Between the shoulder gearhead and the arm's hub we need a short connecting piece, on which the shoulder's lip seal also runs. Datum: the gearhead's flange face, z = 0, positive toward the arm.

The gearhead's flange is 63 mm across and stands 7 mm out of its case. It has a 31.5 mm recess, eleven M6 threads and one 6 mm dowel, evenly spaced on a 50 mm circle. The hub has a 75 mm bore from z = 3 to its seat at z = 7, and the same pattern. The M6 pass through everything at 14 kN each. The seal, 75 × 90 × 8, lies from z = −6.5 to 1.5.

The joint carries 350 N m at the peak, reversing, and turns back and forth at up to 600°/s. Wash water reaches the hub side and must not get in through the bolt holes. We build 1500 a year.

One piece has to centre two neighbours and give the seal a hard track, so I make it a short cup turned from 42CrMo4 bar. Its 63 mm bore slips 6.5 mm over the gearhead's flange and stops 0.5 mm short of the case. Its 74.96 mm outside enters the hub's bore by 4 mm and runs on to the seal's far end. The track is hardened, ground true with the bore and chromed against the wash water.

Torque passes by friction: 11 × 14,000 N × 0.15 × 0.025 m = 578 N m, against 350. The floor is therefore a plain 7 mm ring with a 36 mm hole, squeezed between flange and hub. All twelve holes are 6.6 mm, so the dowel passes freely and cannot fight the centring bores.

A face groove of 66.5 mm mean diameter, outside the bolts, holds an O-ring against the hub.

The part in CadQuery (millimetres):

```python
"""Output shaft. A short cup between the reducer's flange and the hub: it centres both, and is the lip seal's track.

Here z runs away from the arm, against the brief's: the gearhead's flange face is z = 2, and the hub's seat z = -5.
"""

import cadquery as cq

FIT = 0.04                       # comes off the outside diameter, which enters the hub's bore
LEAD = 0.5                       # lead-in chamfer
CLEAR = {3: 3.4, 4: 4.5, 5: 5.5, 6: 6.6}

SEAL_D, SEAL_WIDTH, SEAL_AT = 75, 8, 0.5
GEAR_FACE, GEAR_FLANGE_D = 2, 63
SHAFT_NOSE, SHAFT_BORE = -5, 36
RING_D, RING_WIDTH, RING_DEPTH = 66.5, 2.1, 1.15
HUB_PCD, HUB_COUNT = 50, 12

track, end = (SEAL_D - FIT) / 2, SEAL_AT + SEAL_WIDTH
nose = cq.Workplane("XY", origin=(0, 0, SHAFT_NOSE))

# The face groove for the O-ring
ring_groove = (
    nose.circle((RING_D + RING_WIDTH) / 2)
    .circle((RING_D - RING_WIDTH) / 2)
    .extrude(RING_DEPTH)
)

shaft = (
    nose.circle(track).extrude(end - SHAFT_NOSE)
    .faces("<Z").edges().chamfer(LEAD)
    .faces(">Z").edges().chamfer(1)
    .faces(">Z").workplane().hole(GEAR_FLANGE_D, end - GEAR_FACE)
    .faces(">Z").edges(cq.selectors.RadiusNthSelector(0)).chamfer(LEAD)
    .faces(">Z").workplane().hole(SHAFT_BORE)
    .cut(ring_groove)
    .faces(">Z").workplane()
    .polarArray(HUB_PCD / 2, 0, 360, HUB_COUNT)
    .hole(CLEAR[6])
)

result = shaft
```
